A servo arm and the lever it drives lie at different heights in a drone's parachute release. To keep the rod between them level, the rod end's ball must sit 3.7 mm above the servo arm's top face. An M5 screw through the 8 mm wide ball clamps the stack to the arm, whose tip has a radius of 8 mm. The rod pulls sideways with up to 1.5 kN. Supply 40 a year of the piece that fills this gap.

Standard M5 washers are 1 mm thick, so three or four of them give 3 or 4 mm and never the 3.7 I need. A short ring cut to length does it in one piece.

The pull acts at the ball's middle, 3.7 + 4 = 7.7 mm above the arm, and tips the stack with about 12 N m. A broad foot helps the clamped screw against that, so I take a 10 mm outside diameter, which still lies well inside the arm's 16 mm tip. The wall of 2.4 mm leaves a 5.2 mm bore for the screw.

6061-T6 tube, sawn to 3.7 mm and left bare, is enough, since the ring is only squeezed.

The part in CadQuery (millimetres):

```python
"""Ball spacer."""

import cadquery as cq

ARM_AT = 6.3
BALL_SPACER_TUBE = (10, 2.4)
LATCH_T = 6
LOCK_ARM_AT = 3


def tube(section, length):
    return (
        cq.Workplane("XY")
        .circle(section[0] / 2)
        .circle(section[0] / 2 - section[1])
        .extrude(length)
    )


BALL_SPACER = LATCH_T + LOCK_ARM_AT - ARM_AT + 1

result = tube(BALL_SPACER_TUBE, BALL_SPACER)
```
